A two-blade carbon propeller is held to its engine by six M6 cap screws on a 58 mm circle, each tightened to about 8 kN. The hub is 84 mm across and 30 mm thick, with a 16 mm bore in the middle. Bare screw heads would crush the laminate, so something has to spread their load. The same part must hold an 84 mm spinner, which sits against it and is pulled on by one central M5 screw that reaches 5 mm in. The engine gives 24 N m at 6,000 rpm, outdoors. We build 65 aircraft a year with one propeller each.

Under its 10 mm head, each screw would press on about 44 mm² of carbon: 8,000 / 44 = 180 MPa. A round plate as wide as the hub shares the six screws over some 5,100 mm², or about 9 MPa on average.

It is 6 mm thick. That is stiff enough to bridge between the heads, and it gives the spinner's M5 screw its full 5 mm of thread in the middle. The six holes are 6.6 mm, plain clearance, because friction between the clamped faces carries the torque.

I cut it from 6061 sheet by laser and finish the holes in a drilling jig, so that the pattern is true and the plate runs in balance. It is anodised, except in the thread.

CAD program (build123d, mm):

```python
"""Propeller plate."""

import math
from build123d import *

CLEAR = {3: 3.4, 4: 4.5, 5: 5.5, 6: 6.6, 8: 9}  # ISO 273 clearance holes
PROP_HUB_D = 84
PROP_BOLT_R = 29
PROP_PLATE_T = 6
CUT = Mode.SUBTRACT


def sin(degrees):
    return math.sin(math.radians(degrees))


def cos(degrees):
    return math.cos(math.radians(degrees))


def holes(points, d):
    """Round holes in the sketch that is being drawn."""
    with Locations(*points):
        Circle(d / 2, mode=CUT)


def ring_of(radius, count, start=0):
    return [(radius * cos(start + 360 * k / count), radius * sin(start + 360 * k / count)) for k in range(count)]


with BuildPart() as plate:
    with BuildSketch():
        Circle(PROP_HUB_D / 2)
        holes(ring_of(PROP_BOLT_R, 6), CLEAR[6])
        holes([(0, 0)], 5)
    extrude(amount=PROP_PLATE_T)

result = plate.part
```
